The top frame of a motion platform has a six-sided core with three long and three short sides, all welded. Design the long side.

From the frame's centre, the long side's inner face is at 270 mm and that of the short sides at 400 mm. Neighbouring sides meet at 120 degrees. The short sides are 25 mm wide and 50 mm high, and all top faces are flush. A brace from the outer rim lands on the outer face.

The payload rests mostly on the corners. If someone clamps a load to the rim, the brace may bring 500 N to the middle of this side. The frame is lifted by hand, so keep it light. 180 pieces a year, indoor use.

A closed tube suits this side: it is light, stiff in bending and twist, and gives the brace a flat face. I use the neighbours' outside size, 50 x 25 mm upright, with a 2 mm wall in S235. The corners then meet face to face, and the shop stocks one section.

Both ends are sawn at 30 degrees from square, half of the 60-degree turn. The length on the centreline is 2 x (412.5 - 141.25)/cos 30° = 626 mm; the inner face is 612 mm long and the outer one 641 mm.

The section modulus is about 3,480 mm³. With 500 N in the middle and free ends, the moment is 500 x 0.626/4 = 78 N m, which gives 22 MPa and about 0.14 mm of sag. Sawing is all the work it needs before welding.

The model, in OpenSCAD:

```openscad
// Triangle side: the long side of the core. Origin in the middle of the tube, not at the frame's centre: x along the tube, y toward the frame's centre, z up.

$fn = 96;

COS30 = cos(30);
TUBE_W = 25;
TUBE_H = 50;
TUBE_WALL = 2;
TUBE_R = 2.5;
TRIANGLE_IN = 270;
BOX_IN = 400;

// Half the length of a side of a cut triangle, from its own and its neighbours' distance to the middle.
function half_side(own, other) = (other - own / 2) / COS30;

module rounded_rectangle(w, h, r) {
    offset(r = r)
        square([w - 2 * r, h - 2 * r], center = true);
}

module tube_section() {
    difference() {
        rounded_rectangle(TUBE_W, TUBE_H, TUBE_R);
        rounded_rectangle(TUBE_W - 2 * TUBE_WALL, TUBE_H - 2 * TUBE_WALL, TUBE_R - TUBE_WALL);
    }
}

// A sawn tube along x.
module frame_tube(start, end, start_mitre = 0, end_mitre = 0) {
    a = TUBE_W * tan(start_mitre);
    b = TUBE_W * tan(end_mitre);
    intersection() {
        translate([start - TUBE_W, 0, 0])
            rotate([90, 0, 90])
                linear_extrude(height = end - start + 2 * TUBE_W)
                    tube_section();
        linear_extrude(height = 2 * TUBE_H, center = true)
            polygon([
                [start - a, -TUBE_W],
                [end - b, -TUBE_W],
                [end + b, TUBE_W],
                [start + a, TUBE_W]
            ]);
    }
}

TRIANGLE_MID = TRIANGLE_IN + TUBE_W / 2;
BOX_MID = BOX_IN + TUBE_W / 2;
TRIANGLE_HALF = half_side(TRIANGLE_MID, BOX_MID);

frame_tube(-TRIANGLE_HALF, TRIANGLE_HALF, 30, -30);
```
